- One of four catches that hold a 500 g tablet in a toy's head. A child pulls the tablet straight out.
- Datum: the tablet's side wall (outward positive) and the face of the mounting boss (forward positive).
- Boss: 6.2 mm across with a 2.4 hole, 10.8 outward, facing backward.
- Tablet: back at 10 forward. Its pocket is 13 wide and 1.05 deep, centred at 15, 1.6 high at the bottom, with 15 degree flanks. A bead overhangs from 18.6 on.
- The catch passes a 13 mm wide window, from -1.6 to 2.8, between 6.8 and 9 forward. Beyond it the cradle's wall is at 2.95.
- Foam pads push the tablet forward; it mustn't rattle.
- All four together let go below 25 N, and hold well over the tablet's 5 N.
- Thousands of cycles, dry.
- 80,000 a year.

Everything here follows from the release force. A steel spring would need a second piece, while acetal can be spring, barb and foot in one and bends many times without tiring.

The leaf is 12 mm wide and about 1.4 thick, and stands on a foot 1.5 mm thick held by one screw. Leaf and foot bend together, about 0.33 mm per newton at the barb. Leaving the pocket takes about 0.85 mm, so 2.6 N sideways. The barb's rear flank slopes at 50 degrees, which with a friction of 0.2 makes 4.8 N of pull, or at most 19 N for four. The foot sees about 17 MPa beside the boss.

The barb reaches 0.9 mm into the pocket and sits 0.25 mm behind its middle, so it draws the tablet back onto the pads. A slope on its front lets the tablet click in. Even when bent outward, the leaf stays clear of the cradle's wall.

CAD program (CadQuery, mm):

```python
"""Tablet catch. A leaf with a barb on a screwed foot. Y is outward from the tablet's side wall, Z from the face of its boss."""

import math
import cadquery as cq

RIB_DRAFT = 0.6  # degrees, on ribs, bosses and bores
FAR = 150
CLEAR = 3.2
CRADLE_FLOOR = 13
PAD_GAP = 1.0
CATCH_W = 12
CATCH_T = 1.5
CATCH_ROOT = 4
CATCH_SCREW = 88
CATCH_HEIGHT, CATCH_BITE = 5, 0.9  # the pocket's middle above the tablet's back, and the barb's depth in it
CATCH_RAMP, CATCH_PRELOAD = 50, 0.25  # the four let go at about 20 N, and draw the tablet onto its pads
CATCH_BARB = CRADLE_FLOOR + PAD_GAP + CATCH_HEIGHT - CATCH_PRELOAD - CATCH_ROOT
TABLET_H = 160
TABLET_STEP = 2.8


def slope(degrees):
    return math.tan(math.radians(degrees))


barb, screw = CATCH_BARB, CATCH_SCREW - TABLET_H / 2 + TABLET_STEP
near, far = 0.3, 0.3 + CATCH_T

profile = [
    (near + 0.15, -CATCH_T),
    (screw + 4, -CATCH_T),
    (screw + 4, 0),
    (far + 0.7, 0),
    (far + 0.05, 0.7),
    (far - 0.15, barb + 1.8),
    (near + 0.3, barb + 1.8),
    (-CATCH_BITE, barb + 0.2),
    (-CATCH_BITE, barb - 0.3),
    (near, barb - 0.3 - (CATCH_BITE + near) / slope(CATCH_RAMP)),
]
drafted = (
    cq.Workplane("XY", origin=(0, 0, -CATCH_T))
    .rect(CATCH_W, FAR)
    .extrude(2 * barb + CATCH_T, taper=RIB_DRAFT)
)
screw_hole = cq.Workplane("XY", origin=(0, screw, -CATCH_T)).circle(CLEAR / 2).extrude(CATCH_T)

catch = (
    cq.Workplane("YZ")
    .polyline(profile)
    .close()
    .extrude(CATCH_W / 2, both=True)
    .intersect(drafted)
    .cut(screw_hole)
)

result = catch
```
